In the top deck of a pool robot's filter bucket, an opening between 51 and 138 mm from the central chimney's axis and 72 mm wide needs a hand-opened door that carries a filter mesh, lets water through and holds two upright filter cartridges in place. The chimney is 72 mm across; 3 mm hinge pins lie 145 mm from its axis and 4 mm above the deck, in lugs from 38 to 41 mm either side of the centreline, and the door swings about 125°. Each cartridge has a bead 46 to 62 mm from the chimney's axis, its tip 61.6 mm from the centreline and its flat underside 14.9 mm below the deck's top; loads are by hand only, in chlorinated water, and 60,000 doors are needed a year.

Opening, hinge and latches all go into one ABS moulding. The plate is 3 mm thick and overlaps the opening all round. Four panes, thinned by 0.8 mm, hold 192 holes of 3.4 x 3.6 mm, a grid to whose underside the mesh is glued. The pump draws the water down through the door, so the glue holds the mesh against the flow.

On each side a 20 mm wide tab reaches over the cartridge and turns down. Its barb catches 0.6 mm under the bead, so the shut door also keeps the cartridge upright. The leg is 1.8 mm thick and 15 mm long. Bending it by 0.6 mm strains it by 1.5 x 1.8 x 0.6 / 15² = 0.7%, which ABS bears many times. A lip at its foot gives the finger a hold.

Beside the chimney stands a lug with a gusset, for lifting the door. Two barrels with 3.3 mm bores turn on the pins. Slides in the mould free the barbs, and side pins form the bores.

The model, in build123d:

```python
"""Filter door."""

import math
from build123d import *

DRAFT = 0.6
CUT = Mode.SUBTRACT
SIDES = (1, -1)
DECK_Z = 216
CHIMNEY_STEP_Z = 229
TAB_X = (44, 64)
TAB_Y = 61.9
CATCH_Z = 201
DOOR_X = (40, 141)
DOOR_Y = 43
DOOR_T = 3
DOOR_HINGE = (145, 220)
DOOR_PIN_D = 3
DOOR_HOLE_X = (51, 138)


def outline(plane, points, at=0):
    """A closed outline of straight sides on the plane, at that height over it."""
    return Wire.make_polygon([plane.from_local_coords((u, v, at)) for u, v in points])


def path(plane, at, *runs):
    """A closed outline on the plane: single points are joined straight, three points are an arc, more a smooth curve."""
    runs = [[plane.from_local_coords((*p, at)) for p in (run if isinstance(run, list) else [run])] for run in runs]
    edges = []
    for run, after in zip(runs, runs[1:] + runs[:1]):
        if len(run) > 1:
            edges.append(Edge.make_three_point_arc(*run) if len(run) == 3 else Edge.make_spline(run))
        if (run[-1] - after[0]).length > 1e-6:
            edges.append(Edge.make_line(run[-1], after[0]))
    return Wire(edges)


def rounded(plane, us, vs, r, at=0):
    """A rectangle with round corners."""
    (u0, u1), (v0, v1), k = sorted(us), sorted(vs), r * (1 - math.sqrt(0.5))
    if r <= 0:
        return outline(plane, [(u0, v0), (u1, v0), (u1, v1), (u0, v1)], at)
    return path(plane, at, [(u1 - r, v0), (u1 - k, v0 + k), (u1, v0 + r)], [(u1, v1 - r), (u1 - k, v1 - k), (u1 - r, v1)],
                [(u0 + r, v1), (u0 + k, v1 - k), (u0, v1 - r)], [(u0, v0 + r), (u0 + k, v0 + k), (u0 + r, v0)])


def ruled(*outlines):
    return Solid.make_loft(list(outlines), ruled=True)


def prism(plane, span, *runs):
    """A path drawn out square to its plane."""
    return Solid.extrude(Face(path(plane, span[0], *runs)), plane.z_dir * (span[1] - span[0]))


def pad(plane, us, vs, span, r=0, draft=DRAFT):
    """A block that narrows by its draft from the first height to the second."""
    (u0, u1), (v0, v1), d = sorted(us), sorted(vs), abs(span[1] - span[0]) * math.tan(math.radians(draft))
    first = rounded(plane, us, vs, r, span[0])
    if not draft:
        return Solid.extrude(Face(first), plane.z_dir * (span[1] - span[0]))
    return ruled(first, rounded(plane, (u0 + d, u1 - d), (v0 + d, v1 - d), r and max(r - d, 0.3), span[1]))


def box(xs, ys, zs):
    return pad(Plane.XY, xs, ys, zs, draft=0)


def peg(plane, at, d, span, draft=DRAFT):
    """A round pin that narrows by its draft from the first height to the second."""
    length = abs(span[1] - span[0])
    foot = Plane(plane.from_local_coords((*at, span[0])), z_dir=plane.z_dir * (1 if span[1] > span[0] else -1))
    if not draft:
        return Solid.make_cylinder(d / 2, length, foot)
    return Solid.make_cone(d / 2, d / 2 - length * math.tan(math.radians(draft)), length, foot)


def polar(r, angle, centre=(0, 0)):
    return (centre[0] + r * math.cos(math.radians(angle)), centre[1] + r * math.sin(math.radians(angle)))


def both(shapes, plane=Plane.YZ):
    """The shapes and their mirror images."""
    return [*shapes, *(s.mirror(plane) for s in shapes)]


top, (hx, hz) = DECK_Z + DOOR_T, DOOR_HINGE
mid = sum(DOOR_HOLE_X) / 2
with BuildPart() as door:
    with BuildSketch(Plane.XY.offset(DECK_Z)):
        half = [(DOOR_X[0], 0), (DOOR_X[0], 22), (TAB_X[0] - 4, 34), (TAB_X[0], DOOR_Y), (DOOR_X[1], DOOR_Y)]
        Polygon(*half[1:], *[(x, -y) for x, y in half[:0:-1]], align=None)
    extrude(amount=DOOR_T)
    # Four panes of grid round a stud
    panes = [(mid + sx * 22, sy * 18.5) for sx in SIDES for sy in SIDES]
    with BuildSketch(Plane.XY.offset(top)):
        with Locations(panes):
            Rectangle(41, 33)
    extrude(amount=-0.8, mode=CUT)
    cell = box((-1.7, 1.7), (-1.8, 1.8), (DECK_Z - 1, top))
    add([Pos(x + 5 * (i - 3.5), y + 5.3 * (j - 2.5), 0) * cell for x, y in panes for i in range(8) for j in range(6)], mode=CUT)
    add(peg(Plane.XY, (mid, 0), 6.4, (top - 1, top + 1.2), 10))
    # Finger lug beside the chimney, with its gusset
    add([pad(Plane.XY, (DOOR_X[0], DOOR_X[0] + 2.4), (-9, 9), (top - 1, CHIMNEY_STEP_Z + 3)),
         prism(Plane.XZ, (-1, 1), (DOOR_X[0] + 1, top - 1), (DOOR_X[0] + 8, top - 1), (DOOR_X[0] + 3, CHIMNEY_STEP_Z), (DOOR_X[0] + 1, CHIMNEY_STEP_Z))])
    # Latch tabs that reach over the cartridges and hook on their beads
    arm = [(DOOR_Y - 1, DECK_Z), (TAB_Y - 0.6, DECK_Z), (TAB_Y - 0.2, CATCH_Z), (TAB_Y - 0.9, CATCH_Z), (TAB_Y - 0.9, CATCH_Z - 1), (TAB_Y + 0.8, CATCH_Z - 4),
           (TAB_Y + 4, CATCH_Z - 5), (TAB_Y + 4, CATCH_Z - 3.4), (TAB_Y + 1.6, CATCH_Z - 2), (TAB_Y + 1.2, top - 1), (TAB_Y, top), (DOOR_Y - 1, top)]
    add(both([prism(Plane.YZ, TAB_X, *arm)], Plane.XZ))
    add(both([prism(Plane.XZ, (-37.7, -28), (DOOR_X[1] - 1, DECK_Z), (hx, DECK_Z + 0.4), [polar(3.6, a, DOOR_HINGE) for a in (-90, 10, 110)], (DOOR_X[1] - 1, top))], Plane.XZ))
    add(peg(Plane.XZ, DOOR_HINGE, DOOR_PIN_D + 0.3, (-40, 40), 0), mode=CUT)

result = door.part
```
